In a robot vacuum cleaner a plastic carrier is screwed down over the battery. This part sits between the two and keeps the battery from rattling.

- The battery weighs 100 g. It holds two round cells side by side in a sleeve, 68 mm long, 37 mm wide and 19 mm high, with rounded long sides. Its flat top is 18 mm wide.
- The carrier's foot is flat, 57.6 x 13.6 mm, centred over the battery.
- The nominal gap between foot and battery is 1 mm, and varies by a few tenths from robot to robot.
- The cells must not be pressed hard. They get warm in use.
- It stays on the carrier when that is lifted off.
- 100,000 are needed a year.

A hard spacer would either rattle or squeeze the cells, because the gap varies. Foam 1.5 mm thick fills the nominal 1 mm with a third of its height pressed in, so it still touches when the gap is a few tenths wider, and stays soft when it is narrower.

The outline follows from the two faces. At 12 mm wide the pad lies wholly on the battery's 18 mm flat, and never on its rounded sides. At 56 mm long it supports most of the pack's length. Both sizes leave 0.8 mm all round on the carrier's foot, which makes gluing easy to aim.

It is cut from sheet with a steel-rule die, which costs little. The corners are rounded by 2 mm.

The part in CadQuery (millimetres):

```python
"""Battery pad."""

import cadquery as cq

FOAM_T = 1.5
BATTERY_PAD = (56, 12)

result = (
    cq.Workplane("XY")
    .box(*BATTERY_PAD, FOAM_T, centered=(True, True, False))
    .edges("|Z")
    .fillet(2)
)
```
